- Function: join two valves' vacuum lines to one branch that leads to the roughing pumps.
- Datum: the lower end, on an upright axis.
- Lower end, at 0: the back of a flange ring, bore 64 mm, outside 130 mm, welded on.
- Upper end, at 345 mm: a bellows with a plain end, 76.2 mm outside and 64 mm bore, welded on.
- Branch: a tube of 69.85 mm with a 3 mm wall, square to the axis at 80 mm, shaped to sit on this part's outside.
- Flow should nowhere be tighter than in the 64 mm mouths, apart from a fraction of a millimetre.
- Load: atmospheric pressure outside, vacuum inside; the bellows takes up misfit and shaking.
- One per furnace, 12 a year.

A bought tee would bring its own lengths and two more welds. A sawn tube with one side opening does the job.

I take tube of 76.2 × 3 mm, 345 long. Its outside matches the bellows' end, and its bore of 70.2 is wider than both mouths. Atmospheric pressure gives only 0.1 × 38.1 / 3 = 1.3 MPa in the wall. Mild steel welds directly to the flange and the branch.

The opening is 63.85 mm, the bore of the branch, not its outside. The branch then sits on the tube and is welded round its foot, with no lip in the gas. A hole for the full 69.85 mm would be almost as wide as the tube's bore and cut away about two fifths of its round.

The opening's lower edge is 48 mm above the flange, so the two welds stay apart.

The part in build123d (millimetres):

```python
"""Roughing tee."""

from build123d import *

AXIS = 1655  # the chamber's axis above the floor
LINE_D = 76.2
LINE_WALL = 3
BRANCH_D = 69.85
LINE_FLANGE_T = 12
ANGLE_A = 88
FORELINE_Z = 950
BRANCH_Z = 1130
LINE_BELLOWS_L = 160
HEADER_LOW = FORELINE_Z + ANGLE_A + LINE_FLANGE_T
HEADER_TOP = AXIS - ANGLE_A - LINE_FLANGE_T - LINE_BELLOWS_L
Y = Vector(0, 1, 0)
CUT = Mode.SUBTRACT
LOW = (Align.CENTER, Align.CENTER, Align.MIN)


def seat(at, way, across=None):
    """A place whose z points along way, and whose x along across."""
    return (Plane(at, x_dir=across, z_dir=way) if across is not None else Plane(at, z_dir=way)).location


def peg(d, length, *places, mode=Mode.ADD):
    with Locations(*places):
        Cylinder(d / 2, length, align=LOW, mode=mode)


def ring(outer, inner, z0, z1, mode=Mode.ADD, place=Location()):
    with BuildSketch(Plane(place * Pos(0, 0, z0))) as section:
        Circle(outer / 2)
        Circle(inner / 2, mode=CUT)
    extrude(section.sketch, z1 - z0, mode=mode)


def make_tube(d, wall, length):
    with BuildPart() as tube:
        ring(d, d - 2 * wall, 0, length)
    return tube.part


def make_roughing_header():
    return make_tube(LINE_D, LINE_WALL, HEADER_TOP - HEADER_LOW)


with BuildPart() as header:
    add(make_roughing_header())
    peg(BRANCH_D - 2 * LINE_WALL, LINE_D, seat((0, 0, BRANCH_Z - HEADER_LOW), Y), mode=CUT)

result = header.part
```
